A stack of circuit boards stands in a small robot, and its foot would swing out forwards. I need the piece that locks it there, and that a pupil can pull out by hand to change the cells.

Datum: the top of the robot's floor plate, on the centre line. The front board is 51.6 wide. Its lower edge sits 6.4 up, and the board leans back from there; its display begins 16.9 up. Nothing on the boards reaches more than 0.2 in front of that edge. Side plates stand 54 apart.

The floor plate is 3 thick. Its slot is 3.2 wide, with its middle 1.7 in front of the board's lower edge, and at the slot's ends are two sprung arms, 17.2 apart, each of about 2.4 N/mm. They may bend 0.5 outward. The ground is 6.4 below the plate. Keep the pull under 10 N. Quantity: 10,000 a year.

The arms in the floor supply the spring, so this piece can be stiff and flat: 3 mm acrylic, laser-cut.

It is 52.5 wide, which leaves 0.75 to each side plate, and 10.8 high. That covers the board's lower edge by 4.4 and stays below the display. The top corners are rounded to R3.

The tab's neck is 17 wide, a loose fit between the arms. Below the floor, barbs widen it to 18, so each arm bends (18 - 17.2) / 2 = 0.4 and pushes back with about 1 N. Both ramps of a barb stand at 30° to the pull, so the strip releases as it enters. With a friction of 0.3 that takes 2 x 1 x tan 47° = 2 N. The tab ends 2 below the floor plate, well clear of the ground.

The part in CadQuery (millimetres):

```python
"""Front strip, drawn lying down: y = 0 is the top of the floor plate and +y is up; z = 0 is the face toward the boards."""

import math
import cadquery as cq

SHEET = 3  # extruded acrylic to ISO 7823-2, 2.85 to 3.15, which the 3.2 slot takes
STRIP_W = 52.5
STRIP_H = 10.8
STRIP_R = 3
STRIP_TAB = (18, 5)  # over the barbs
BARB, BARB_LEAD = 0.5, 0.6  # its crest stands so far out from the tab's neck, and from its tip
BARB_ANGLE = 30  # of both ramps, so that dry acrylic slides on acrylic as the strip clicks in and pulls out
STRIP_NECK = STRIP_TAB[0] - 2 * BARB


def tan(degrees):
    return math.tan(math.radians(degrees))


neck, crest, depth = STRIP_NECK / 2, STRIP_TAB[0] / 2, STRIP_TAB[1]
blank = (
    cq.Workplane("XY")
    .box(STRIP_W, STRIP_H, SHEET, centered=(True, False, False))
    .edges("|Z")
    .edges(">Y")
    .fillet(STRIP_R)
)

# the tab, with a barb at each end under the floor plate
right = [
    (crest - BARB_LEAD, -depth),
    (crest, BARB_LEAD / tan(BARB_ANGLE) - depth),
    (crest, -SHEET - BARB / tan(BARB_ANGLE)),
    (neck, -SHEET),
    (neck, 0),
]
left = [(-x, y) for x, y in reversed(right)]
tab = cq.Workplane("XY").polyline(right + left).close().extrude(SHEET)

result = blank.union(tab)
```
